A small lever under a drone's control surface, through which a pushrod turns it. One design serves all four wing surfaces and the rudder. Measure from the hinge line, with x forward and z up; the surface lies above z = 0.

- The surface, and the hinge tape under each wing surface, have two 3.3 mm holes at x -10 and -17, with at least 5.5 mm of depth.
- The pushrod's clevis has a 1.57 mm pin, which must sit at x -7, z -12. Its legs are 2.3 mm apart inside.
- A stalled servo pulls with 600 N mm on a 10 mm arm. That is about 67 N with the surface level, but 95 N with an aileron 20° up, where the rod passes only 6.3 mm from the servo's axis and stands at 26° to the lever's foot.
- The tape must not peel where the rod pulls.
- Little play at the pin; outdoor use.
- 300 a year.

With up to 95 N at the pin, the lever is a bracket loaded at its tip. I make it 2 mm thick, which leaves 0.3 mm in the clevis, and let it widen from the eye to about 12 mm at the foot. The stress is highest 6.4 mm above the pin, where the lever is 9.2 mm wide. With the aileron up, the rod's line passes 7 mm from the middle of that section: 95 x 7 = 665 N mm, or 24 MPa, and the rod's slant adds 2 MPa along the lever. PA12 breaks at about 45 MPa, and so carries these 26 MPa. It is sintered on its side, so that the layers run along the lever.

The foot is 15.5 x 12 mm and 1.8 thick. It spreads the pull and clamps the hinge tape just where the tape would start to lift. Two 3 mm pegs, 5 long and chamfered, place it in the surface and give the glue something to hold in shear.

Printed holes are too rough for a control linkage. The eye is therefore drilled to 1.6 mm in a jig, 0.03 over the pin.

The model, in build123d:

```python
"""Horn. Its origin lies on the hinge line; it hangs under z = 0."""

from build123d import *

LEVER_T = 2
HORN_EYE, HORN_PEGS, HORN_PEG_D, HORN_FOOT = (-7, -12), (-10, -17), 3, ((-21, -5.5), 12)  # from the hinge line
EYE_D = 1.6
Z = Vector(0, 0, 1)
CUT = Mode.SUBTRACT


def boss(start, way, d, length, mode=Mode.ADD):
    """A round from start along way."""
    with Locations(Plane(start, z_dir=way)):
        Cylinder(d / 2, length, align=(Align.CENTER, Align.CENTER, Align.MIN), mode=mode)


def plan_prism(x, width, corner, z):
    """A rounded rectangle on the centre line, between two heights."""
    with BuildPart() as prism:
        with BuildSketch(Plane.XY.offset(z[0])):
            with Locations((sum(x) / 2, 0)):
                RectangleRounded(x[1] - x[0], width, corner)
        extrude(amount=z[1] - z[0])
    return prism.part


x, z = HORN_EYE
with BuildPart() as horn:
    add(plan_prism(*HORN_FOOT, 2, (-1.8, 0)))
    with BuildSketch(Plane.XZ):
        Polygon((x + 1.5, -1), (-18, -1), (x - 2.3, z), (x + 2.3, z), align=None)
        with Locations(HORN_EYE):
            Circle(2.4)
            Circle(EYE_D / 2, mode=CUT)
    extrude(amount=LEVER_T / 2, both=True)
    for peg in HORN_PEGS:
        boss((peg, 0, 0), Z, HORN_PEG_D, 5)
    chamfer(horn.edges().group_by(Axis.Z)[-1], 0.3)

result = horn.part
```
